Design the spring that drives a wind-up walking toy. It works in the open between a wheel and a plate, 5.5 mm apart.

- **Inner end:** arbor core of 5.4 mm diameter, with a lengthwise groove 0.45 mm wide and 1 mm deep. The groove's driving edge, which the spring pulls against, is rounded to 0.38 mm.
- **Outer end:** a fixed post, 1.8 mm in diameter, 13.2 mm from the arbor's axis. The spring slides over arbor and post together, from one side.
- **Room:** shafts stand round it, so the coils must stay within 9 mm of the axis, apart from the run to the post.
- **Work:** three turns of the key. It should give 26 N mm at a little over two turns and no more than 50 N mm fully wound.
- **Stop:** there is no other winding stop. The spring has to end the winding itself, and people will wind it firmly.

It gets grease at assembly. Volume is 50,000 a year.

Torque and turns set the strip: hardened spring steel, 0.2 × 5.2 mm and 392 mm long, with 0.3 mm of side play in all. With 368 mm in the coils, torque is 206,000 × 0.00347 × 13.5 / 368 = 26 N mm at 2.15 turns, and about 39 N mm at the end. The stress is then 39 / (5.2 × 0.2² / 6) = 1,125 MPa.

At rest there are eleven coils, 0.46 mm apart, out to a radius of about 8 mm. Packed solid on the core, the same strip makes about fourteen. So the winding ends after three turns, with the coils lying on each other.

The inner end is a hook, bent 102° at 0.5 mm radius, that points into the groove. The outer end closes round the post with 0.2 mm of play and lies back on itself over 3.4 mm, with a hole for a 1.2 mm rivet. Bends this tight need annealed ends.

The part in CadQuery (millimetres):

```python
"""Mainspring. Run down: the inner end is bent to a hook that lies in the arbor's groove, and the outer one is a riveted loop on the post.
Its close coils lie solid on the thick core after three turns, at a strain of 0.006; the strip springs back from 0.007."""

from math import acos, asin, atan2, cos, degrees, dist, radians, sin, sqrt
import cadquery as cq

PLAY = 0.1
CORE_D = 5.4
HOOK_R = 0.5
HOOK_WAY = 0
GROOVE_DEEP = 1
COIL_PLAY = 0.02
SPRING_T, SPRING_W, SPRING_HALF_TURNS, SPRING_PITCH = 0.2, 5.2, 21, 0.46
EYE_R, EYE_CLOSE, LAP, LAP_RIVET = 1.1, 35, 3.4, 1.2
POST_WAY = 122
POST_AT = 13.2


def polar(r, angle, about=(0, 0)):
    return about[0] + r * cos(radians(angle)), about[1] + r * sin(radians(angle))


FIRST_COIL, GROOVE_FLOOR = (CORE_D + SPRING_T) / 2 + COIL_PLAY, CORE_D / 2 - GROOVE_DEEP
HOOK_UNDERCUT = degrees(asin(HOOK_R / (FIRST_COIL - HOOK_R)))  # the hook points at the axis, so it is bent so much past square
HOOK_CENTRE = polar(FIRST_COIL - HOOK_R, HOOK_UNDERCUT)


def follow(at, heading, legs):
    """Where a run of (straight, angle, radius) ends, and its heading there; a negative angle turns right."""
    for straight, angle, r in legs:
        side = 90 if angle > 0 else -90
        at = polar(r, heading + angle - side, polar(r, heading + side, polar(straight, heading, at)))
        heading += angle
    return at, heading


def spring_path():
    """The strip's middle line from the tip of its hook outward: its start and heading, then (straight, angle, radius) for each bend."""
    tip = GROOVE_FLOOR + PLAY
    start = polar(tip, HOOK_WAY), HOOK_WAY
    *coils, last = (round(FIRST_COIL + k * SPRING_PITCH / 2, 2) for k in range(SPRING_HALF_TURNS + 1))
    legs = [(HOOK_CENTRE[0] - tip, 90 + HOOK_UNDERCUT, HOOK_R), *((0, 180, r) for r in coils)]
    # The last coil runs out on a tangent, goes round the post and comes back to lie on itself.
    post, (at, heading) = polar(POST_AT, POST_WAY), follow(*start, legs)
    centre = polar(last, heading + 90, at)
    reach, way = dist(centre, post), degrees(atan2(post[1] - centre[1], post[0] - centre[0]))
    leave = way - degrees(acos((last - EYE_R) / reach)) + 90
    slant = (2 * EYE_R * cos(radians(EYE_CLOSE)) - SPRING_T - 0.02) / sin(radians(EYE_CLOSE))
    eye = [(sqrt(reach ** 2 - (last - EYE_R) ** 2), 180 + EYE_CLOSE, EYE_R), (slant, -EYE_CLOSE, EYE_R), (LAP, 0, 0)]
    return *start, [*legs, (0, (leave - heading) % 360, last), *eye]


def lap_rivet():
    """The plane of the lap's outer face at its rivet; z points off the strip."""
    start, heading, legs = spring_path()
    at, heading = follow(start, heading, [*legs[:-1], (LAP / 2, 0, 0)])
    return cq.Plane(
        origin=(*polar(SPRING_T / 2, heading - 90, at), SPRING_W / 2),
        xDir=(0, 0, 1),
        normal=(*polar(1, heading - 90), 0),
    )


def face(s, at, heading, *leg):
    """The point on side s of the strip at the end of a leg."""
    end, way = follow(at, heading, [leg])
    return polar(s * SPRING_T / 2, way - 90, end)


def draw(outline, middle, end):
    return outline.threePointArc(middle, end) if middle else outline.lineTo(*end)


at, heading, legs = spring_path()
sides = {1: [], -1: []}  # (start, middle of the arc or None, end)
for straight, angle, r in legs:
    for s, edges in sides.items():
        if straight:
            edges.append((face(s, at, heading, 0, 0, 0), None, face(s, at, heading, straight, 0, 0)))
        if angle:
            edges.append(tuple(face(s, at, heading, straight, angle * f, r) for f in (0, 0.5, 1)))
    at, heading = follow(at, heading, [(straight, angle, r)])

# Out along one side of the strip and back along the other.
outline = cq.Workplane("XY").moveTo(*sides[1][0][0])
for _, middle, end in sides[1]:
    outline = draw(outline, middle, end)
outline = outline.lineTo(*sides[-1][-1][2])
for start, middle, _ in reversed(sides[-1]):
    outline = draw(outline, middle, start)
spring = outline.close().extrude(SPRING_W)

rivet_hole = cq.Workplane(lap_rivet()).circle((LAP_RIVET + 0.05) / 2).extrude(-3 * SPRING_T)

result = spring.cut(rivet_hole)
```
